We need the spine of a small solar vibrating beetle, 2,000 a year, cheap, used dry. Everything else hangs on it. Datum: the middle of the solar panel; "ahead" is toward the head.

On top lies the panel, 25 wide and 30 long. Under it are two solder beads, 1.8 across and 0.8 high, 10.6 either side and 13.5 ahead, and two solder pads, 2.8 across, 10.6 either side at the datum, which an iron must reach from below.

Underneath go two leg bridges, 10 long, centred 7.5 ahead and 7.5 behind, with knees starting 10.75 out. The assembly jig's 2.9 pins come up through them on their centre lines, 5.5 either side. A motor in a 5 mm square boot lies centrally underneath, from 11.3 to 21.1 ahead, where a notch in the front bridge takes the boot's back; the motor's weight pulls 0.16 N, 23.6 ahead.

Two feeler wires start at the panel's front edge, 3.1 either side, and need 3 to 4 mm of support. A short tail should show behind.

Everything this part carries lies on two flat faces, so a flat blank will do: 0.8 mm PVC from the back of 25 mm cable trunking, cut on a steel-rule die with its holes in the same stroke. Corners are rounded 0.3 mm for the rule.

The neck is 8 mm wide and reaches 4.5 mm past the panel, under the feeler roots and over most of the boot. At its root the motor's pull gives 0.16 × 9.6 / 0.85 = 1.8 MPa, which is little for PVC.

Behind it a chest 19.2 mm across fits between the solder beads with 0.1 mm at each side, so the beads place the panel. Two pairs of hips, 21.5 mm across and 10 mm long, back the leg bridges right out to the knees. The 5 mm gap between them leaves the solder pads open to the iron. Four 3 mm holes fit the jig's pins. The tail tapers to 4.5 mm over its last 6 mm.

CAD program (build123d, mm):

```python
"""Trunk. The spine: a square neck in front, a chest, four hips, and a blunt tapered tail behind.
The head points to -y, and the origin lies on the underside, below the middle of the panel."""

from build123d import *

PVC = 0.8
TRUNK_LENGTH, TRUNK_WIDTH = 39, 8
TAIL_WIDTH, TAIL_TAPER = 4.5, 6
CUT_RADIUS = 0.3  # at the corners of the steel rule
LEG_PITCH = 15
BRIDGE_LENGTH = 21.5
HIP_WIDTH = 10
PILOT_X, PILOT_D = 5.5, 3  # two holes through each pair of hips and its bridge take the gluing jig's 2.9 pins
PLAY = 0.1  # between the chest and each solder bead
CELL_FRONT = -14
LEAD_X = 10.6
LEAD_RING = 1.8
LEG_Y = (-LEG_PITCH / 2, LEG_PITCH / 2)
CHEST_X, CHEST_Y = LEAD_X - LEAD_RING / 2 - PLAY, CELL_FRONT
HIP = [(TRUNK_WIDTH / 2, -HIP_WIDTH / 2), (BRIDGE_LENGTH / 2, -HIP_WIDTH / 2), (BRIDGE_LENGTH / 2, HIP_WIDTH / 2), (TRUNK_WIDTH / 2, HIP_WIDTH / 2)]
HIPS = [(x, middle + y) for middle in LEG_Y for x, y in HIP]
TRUNK_SIDE = [(TRUNK_WIDTH / 2, -TRUNK_LENGTH / 2), (TRUNK_WIDTH / 2, CHEST_Y), (CHEST_X, CHEST_Y), (CHEST_X, HIPS[0][1]), *HIPS[1:],
              (TRUNK_WIDTH / 2, TRUNK_LENGTH / 2 - TAIL_TAPER), (TAIL_WIDTH / 2, TRUNK_LENGTH / 2)]
TRUNK_OUTLINE = TRUNK_SIDE + [(-x, y) for x, y in reversed(TRUNK_SIDE)]
TRUNK_PILOTS = [(x, y) for x in (-PILOT_X, PILOT_X) for y in LEG_Y]

with BuildPart() as trunk:
    with BuildSketch() as outline:
        Polygon(*TRUNK_OUTLINE, align=None)
        fillet(outline.vertices(), CUT_RADIUS)
    extrude(amount=PVC)
    with Locations(*TRUNK_PILOTS):
        Hole(PILOT_D / 2)

result = trunk.part
```
